Houses two gears and routes oil at 25 bar in a boat's pump. Datum: drive axis at the joint face; x sideways, y up, z inwards.

- Gears: 15 mm tips, 5 mm wide, at x 0 and 13; end clearance 0.015 to 0.045 mm. Bush 8 × 6 mm at x 0, fixed 6 mm shaft at x 13.
- Joint plate: M4 screws (±21, ±15), 4 mm dowels (0, 25), (−10, −23), inlet (11, −11), sprung make-up ball (11, 11). Sealing ring: 32 × 1.5 mm.
- Two M14 × 1 valves, 25° either side of vertical, z 17, with 5 mm pressed seats. M8 × 1 relief valve from below, z 17. The pump feeds all three.
- Front face: G1/8 outlets (±12, 14), one per valve; M4 screws (0, 14), (±12, −14).
- Support peg, 5.7 × 4 mm, from below at z 30.5; its shoulder is at y −29.5.
- Salt air; 5,000 yearly.

Nearly everything here is a precise bore or thread, so a casting would save little cutting. The body is turned from 6061 bar, 64 mm in diameter and 36 mm long, then milled and drilled. Pockets, shaft bores and dowel holes are cut in one set-up, because their spacing decides how the gears run.

The pockets are 15.1 mm across and 5.03 mm deep, which gives the end clearance. Recesses 0.6 mm deeper free oil trapped between the meshing teeth.

Three flats, 29.5 mm from the axis, take the valves. A 3 mm drilling from each meets the others in a Y at z 17. Each valve closes its own drilling, so none needs a plug. A 3.3 mm hole from the pocket feeds the Y, and 2.5 mm holes join each valve to its outlet.

The groove is 1.15 mm deep and squeezes the 1.5 mm cord by 23%. At 25 bar the most loaded joint screw takes about 790 N.

CAD program (build123d, mm):

```python
"""Pump body."""

from math import cos, radians, sin, sqrt, tan
from build123d import *

DRAFT = 1
PEG_Z = 30.5
PEG_D = 6
PEG_L = 4
PUMP_D = 64
FLAT = 29.5
BODY_L = 36
BREAK = 0.5
CENTRES = 13
TIP_D = 15
GEAR_W = 5
SHAFT_D = 6
GEAR_BORE_D = TIP_D + 0.1
GEAR_DEPTH = GEAR_W + 0.03
MESH = (CENTRES / 2, 0)
BUSH_D = 8
BUSH_DEPTH = 11.6
IDLER_DEPTH = 15
CORD, GLAND, FACE_RING_ID, GROOVE_W = 1.5, 1.15, 32, 2.2
DOWEL_D = 4
DOWEL_DEPTH = 6.2
DOWELS = [(0, 25), (-10, -23)]
PUMP_SCREWS = [(x, y) for x in (-21, 21) for y in (-15, 15)]
M4 = 4
M4_CORE = 3.3
M4_THREAD = 11
M4_DRILL = 13
VALVE_TILT, VALVE_Z, GALLERY_D, GALLERY_DEPTH, LINK_D, OUTLET_D, OUTLET_DEPTH = 25, 17, 3, FLAT + 1, 2.5, 3.3, 19
REAM_STOCK, REAM_RUNOUT = 0.2, 0.6
OUTLET_R = 10.4
OUTLET_AT = (OUTLET_R * sin(radians(VALVE_TILT)), OUTLET_R * cos(radians(VALVE_TILT)))
INLET_AT = (11, -11)
PORT_SLOT_W = 4
CHECK_AT = (INLET_AT[0], -INLET_AT[1])
PORT_SLOT = [INLET_AT, (MESH[0], -9.5), MESH, OUTLET_AT, CHECK_AT]
TRAPS, TRAP_DEPTH = [(MESH[0], y) for y in (-3.4, 3.4)], GEAR_DEPTH + 0.6  # recesses that free the oil shut in between meshing teeth
PORTS, LINKS = [(-12, 14), (12, 14)], [(-12, 16), (12, 16)]
PIPE_D = 9.73
PIPE_CORE = 8.8
PIPE_THREAD = 8.5
PIPE_DRILL = 10.5
FACE_SCREWS, RETAINER_SCREW = [(-12, -14), (12, -14)], (0, PORTS[0][1])
BALL_D = 5
BALL_BORE = 6
BALL_SEAT = 3.5
RELIEF_M, RELIEF_THREAD, RELIEF_DRILL, FINE_PITCH = 8, 10.5, 14, 1  # the thread ends before the adjuster's pin can reach the ball
BALL_DROP = BALL_SEAT + sqrt(BALL_D**2 - GALLERY_D**2) / 2
CHECK_SEAT = 4.5
CHECK_POCKET_D = 3.5
CHECK_SPRING = dict(wire=0.25, outer=3.2, active_coils=12, free_length=9.7, fitted_length=8.5)
CHECK_Z = BALL_DROP - BALL_SEAT - CHECK_SEAT
CHECK_SPRING_Z = CHECK_Z + sqrt(BALL_D**2 - (CHECK_SPRING["outer"] - 2 * CHECK_SPRING["wire"]) ** 2) / 2
CHECK_POCKET = CHECK_SPRING_Z + CHECK_SPRING["fitted_length"]
STEM_M, CAVITY_THREAD, CAVITY_DEPTH, STEM_RING_ID = 14, 10, 12, 14
SEAT_D = 5
SEAT_L = 4
SEAT_DEPTH = CAVITY_DEPTH + SEAT_L + 0.2
UP = (Align.CENTER, Align.CENTER, Align.MIN)
VALVES = [Pos(0, 0, VALVE_Z) * Rot(0, 0, tilt) * Rot(-90, 0, 0) * Pos(0, 0, FLAT) for tilt in (VALVE_TILT, -VALVE_TILT)]  # port, starboard
RELIEF = Pos(0, 0, VALVE_Z) * Rot(90, 0, 0)


def slope(height, angle=DRAFT):
    return height * tan(radians(angle))


def above(z):
    return Plane.XY.offset(z)


def half_section(*points):
    """The section of a round piece, from (diameter, z) corners."""
    with BuildSketch(Plane.XZ, mode=Mode.PRIVATE) as section:
        Polygon(*[(d / 2, z) for d, z in points], align=None)
    return section.sketch


def stepped_hole(*steps, point=True):
    """A hole down from z = 0 in (diameter, depth) steps, ending flat or in a 140 degree point."""
    corners, top = [(0, 0)], 0
    for d, depth in steps:
        corners += [(d, -top), (d, -depth)]
        top = depth
    with BuildPart(mode=Mode.PRIVATE) as hole:
        revolve(half_section(*corners, (0, -top - point * slope(d / 2, 20))))
    return hole.part


def reamed(d, depth):
    """The steps of a reamed blind hole: the drill goes a little deeper."""
    return (d, depth), (round(d - REAM_STOCK, 1), depth + REAM_RUNOUT)


m4 = stepped_hole((M4, M4_THREAD), (M4_CORE, M4_DRILL))
with BuildPart() as body:
    Cylinder(PUMP_D / 2, BODY_L, align=UP)
    chamfer(body.edges().filter_by(GeomType.CIRCLE), BREAK)
    with Locations(*VALVES, RELIEF * Pos(0, 0, FLAT)):
        Box(30, 2 * BODY_L, 5, align=UP, mode=Mode.SUBTRACT)
    with BuildSketch():  # gear pockets, with the inlet below the mesh and the outlet above it
        with Locations((0, 0), (CENTRES, 0)):
            Circle(GEAR_BORE_D / 2)
        for start, end in zip(PORT_SLOT, PORT_SLOT[1:]):
            SlotCenterPoint((Vector(start) + Vector(end)) / 2, end, PORT_SLOT_W)
    extrude(amount=GEAR_DEPTH, mode=Mode.SUBTRACT)
    with BuildSketch():  # O-ring groove
        with Locations(MESH):
            Circle(FACE_RING_ID / 2 + CORD)
            Circle(FACE_RING_ID / 2 + CORD - GROOVE_W, mode=Mode.SUBTRACT)
    extrude(amount=GLAND, mode=Mode.SUBTRACT)
    for places, hole in (([(0, 0)], stepped_hole(*reamed(BUSH_D, BUSH_DEPTH), point=False)), ([(CENTRES, 0)], stepped_hole(*reamed(SHAFT_D, IDLER_DEPTH))),
                         (DOWELS, stepped_hole(*reamed(DOWEL_D, DOWEL_DEPTH))), (PUMP_SCREWS, m4), ([OUTLET_AT], stepped_hole((OUTLET_D, OUTLET_DEPTH))),
                         ([CHECK_AT], stepped_hole((CHECK_POCKET_D, CHECK_POCKET), point=False)), (TRAPS, stepped_hole((PORT_SLOT_W, TRAP_DEPTH), point=False))):
        with Locations(*places):
            add(hole, rotation=(180, 0, 0), mode=Mode.SUBTRACT)
    with Locations(*VALVES):  # valve cavities M14 x 1; their galleries meet the relief valve's in a Y
        add(stepped_hole((STEM_RING_ID + 2 * CORD, GLAND), (STEM_M, CAVITY_THREAD), (STEM_M - FINE_PITCH, CAVITY_DEPTH),
                         *reamed(SEAT_D, SEAT_DEPTH), (GALLERY_D, GALLERY_DEPTH)), mode=Mode.SUBTRACT)
    with Locations(RELIEF * Pos(0, 0, FLAT)):  # relief valve M8 x 1
        add(stepped_hole((RELIEF_M, RELIEF_THREAD), (RELIEF_M - FINE_PITCH, RELIEF_DRILL), (BALL_BORE, FLAT - BALL_SEAT), (GALLERY_D, GALLERY_DEPTH)), mode=Mode.SUBTRACT)
    with Locations(RELIEF * Pos(0, PEG_Z - VALVE_Z, FLAT)):  # takes the support peg
        add(stepped_hole((PEG_D, PEG_L + 1)), mode=Mode.SUBTRACT)
    with Locations(above(BODY_L)):
        with Locations(*PORTS):  # outlets G1/8
            add(stepped_hole((PIPE_D, PIPE_THREAD), (PIPE_CORE, PIPE_DRILL), point=False), mode=Mode.SUBTRACT)
        with Locations(*LINKS):  # from each outlet to its valve's cavity
            add(stepped_hole((LINK_D, BODY_L - VALVE_Z)), mode=Mode.SUBTRACT)
        with Locations(*FACE_SCREWS, RETAINER_SCREW):
            add(m4, mode=Mode.SUBTRACT)

result = body.part
```
